- Keeps reducer grease out of a servo motor by holding a 35 × 50 × 8 shaft seal round the input gear's hub.
- Seat: a 110 mm bore in the joint's casting, iron on two joints and aluminium on the third. Datum is the shoulder where this bore opens to 113 mm or more, towards the reducer.
- Motor's pilot: ends 19 mm below the shoulder at the closest joint.
- Reducer's case: begins 2 mm above the shoulder.
- Hub: 35 mm diameter, turning at up to 3,570 rpm.
- On two joints, grease enters through a hole in the side of the bore, centred 3 to 4 mm below the shoulder, and must reach the reducer.
- Three per robot, 900 a year.

The carrier must be tight in its bore, true to the shaft and open to grease from the side. I turn it from 6061 tube, cutting the outside and the seal's seat in one chucking so that they run true. Aluminium suits both castings: it grows with the aluminium one and tightens in the iron one as the joint warms.

The outside is 110.09 mm, a 0.09 mm press. A lip of 112.6 mm rests on the shoulder, so grease pressure can't push the carrier towards the motor. Its top stands 1.8 mm above the shoulder, 0.2 mm short of the reducer. At the closest joint the other end stops 1 mm from the motor's pilot.

The seal sits in a 50 mm seat, 8 mm deep and open to the reducer, against a 3 mm rim at the motor's end with a 40 mm bore that clears the hub. Grease pressure pushes the seal towards the motor, with 100 N for each bar, and so onto this rim. With the rim on the reducer's side, only the seal's press fit would resist: on the iron joints the motor's pilot would catch it after 1 mm; on the aluminium one, with 61 mm free, it could leave its seat. Held by its motor end, the tube gives outside and seat in one chucking. The price is that the reducer must come off before the seal can be renewed. A 6 mm wide channel round the outside meets the grease hole at any angle, and four 4 mm cross holes lead inwards.

The model, in CadQuery:

```python
"""Seal carrier. z = 0 is its end towards the motor, +z points to the reducer, and the casting's shoulder lies at z = 18."""

import cadquery as cq

LEAD = 0.5  # lead-in of seats and spigots
PILOT = 110
RV_FLOOR = 24
CARRIER_AT, CARRIER_WIDE = 6, 11
GEAR_HUB = 35
INPUT_SEAL = (GEAR_HUB, 50, 8)

CARRIER_R, CARRIER_LIP = PILOT / 2 + 0.045, RV_FLOOR - CARRIER_AT
# The seal's rim is at the motor's end, so that grease pressure pushes the seal onto it
CARRIER_PROFILE = [(20, 0), (CARRIER_R - 1, 0), (CARRIER_R, 1), (CARRIER_R, CARRIER_LIP),
                   (56.3, CARRIER_LIP), (56.3, CARRIER_LIP + 1.8),
                   (51 + LEAD, CARRIER_LIP + 1.8), (51, CARRIER_LIP + 1.8 - LEAD),
                   (51, CARRIER_WIDE), (25 + 1, CARRIER_WIDE), (25, CARRIER_WIDE - 1),
                   (25, CARRIER_WIDE - INPUT_SEAL[2]), (20, CARRIER_WIDE - INPUT_SEAL[2])]
CARRIER_ISLAND = PILOT - 4

carrier = cq.Workplane("XZ").polyline(CARRIER_PROFILE).close().revolve(360, (0, 0), (0, 1))

CARRIER_CHANNEL = (
    cq.Workplane("XY", origin=(0, 0, CARRIER_WIDE))
    .circle((PILOT + 2) / 2)
    .circle(CARRIER_ISLAND / 2)
    .extrude(6)
)
carrier = carrier.cut(CARRIER_CHANNEL)

# Each drill crosses the open middle and makes two opposite holes in the channel's wall
for plane in ("YZ", "XZ"):
    drill = (
        cq.Workplane(plane, origin=(0, 0, CARRIER_WIDE + 3))
        .circle(4 / 2)
        .extrude(CARRIER_ISLAND / 2, both=True)
    )
    carrier = carrier.cut(drill)

result = carrier
```
